We need the piece that carries a rubber-track robot's drive sprocket on its output shaft. Two per robot, 120 a year, in mud and spray.

Measure outward from the shaft's shoulder. The shaft is 39.96 mm in diameter and ends at 71 mm; its 12 mm wide key stands 3 mm proud from 11 to 61 mm. A 50 mm washer with an M12 screw pulls your part against the shoulder. A fixed housing ends 2 mm behind the shoulder.

The sprocket, bore 116.3 mm, must be centred from 37 to 57 mm. A disc, bore 56.3 mm, lies from 57 to 72 mm and drives the sprocket. The disc has eight 11 mm holes on a 96 mm circle, the first in line with the key, and two blind seats for 6 mm dowels on the same circle, at 67.5 and 247.5 degrees.

Peak torque is 395 N m, with 4.7 kN of radial pull at the sprocket.

One piece has to centre two others and pass 395 N m, so I turn it from C45 bar with all its seats on one axis.

The key decides the material. 395 N m at a 20 mm radius is 19.8 kN, on 3 × 38 mm of straight key flank: 173 MPa, which C45 bears.

A 115.96 mm flange, 20 mm thick, fills the sprocket's bore. A 55.96 mm pilot, 15 mm long, centres the disc and ends 1 mm beyond the shaft, so the washer clamps the hub and not the shaft's end. Behind the flange the body shrinks to 72 mm, which still leaves 12.7 mm over the keyway.

Eight M10 threads run right through the flange and get two diameters of engagement. At friction 0.15 each screw must clamp with 6.9 kN to carry the peak torque, or about 11 kN with the radial pull added. Two reamed 6 mm holes hold the dowels that back up this friction. The keyway is broached from end to end.

CAD program (CadQuery, mm):

```python
"""Sprocket hub. z runs outward from the middle of the robot; the shaft's shoulder lies at z = 323 (HUB_IN)."""

import cadquery as cq

FIT = 0.04
TRACK_OUT = 370
SPROCKET_T = 20
HUB_CIRCLE = 96
DISC_T = 15
HUB_FLANGE = 116
HUB_D = 72
HUB_PILOT = 56
HUB_IN = 323
DOWEL = (6, 20)
SHAFT_SEAT = 40
HUB_KEY = (12, 8, 50, 5)

DISC_IN = TRACK_OUT + SPROCKET_T / 2
DISC_OUT = DISC_IN + DISC_T

flange = DISC_IN - SPROCKET_T
bore_r = SHAFT_SEAT / 2
hub_r = HUB_D / 2
flange_r = (HUB_FLANGE - FIT) / 2
pilot_r = (HUB_PILOT - FIT) / 2

# Half section about Z, chamfers included
hub = (
    cq.Workplane("XZ")
    .polyline([
        (bore_r + 1, HUB_IN),
        (hub_r - 1, HUB_IN),
        (hub_r, HUB_IN + 1),
        (hub_r, flange - 2),
        (hub_r + 2, flange),
        (flange_r - 1, flange),
        (flange_r, flange + 1),
        (flange_r, DISC_IN - 1),
        (flange_r - 1, DISC_IN),
        (pilot_r, DISC_IN),
        (pilot_r, DISC_OUT - 1),
        (pilot_r - 1, DISC_OUT),
        (bore_r + 1, DISC_OUT),
        (bore_r, DISC_OUT - 1),
        (bore_r, HUB_IN + 1),
    ])
    .close()
    .revolve(360, (0, 0, 0), (0, 1, 0))
)

keyway = cq.Workplane("XY", origin=(0, 0, HUB_IN)).box(
    bore_r + HUB_KEY[1] - HUB_KEY[3] + 0.3, HUB_KEY[0], DISC_OUT - HUB_IN,
    centered=(False, True, False),
)

# Screw holes and dowel holes share one circle
result = (
    hub.cut(keyway)
    .faces(">Z")
    .workplane(origin=(0, 0, DISC_OUT))
    .polarArray(HUB_CIRCLE / 2, 0, 360, 8)
    .hole(10)
    .polarArray(HUB_CIRCLE / 2, 67.5, 360, 2)
    .hole(DOWEL[0])
)
```
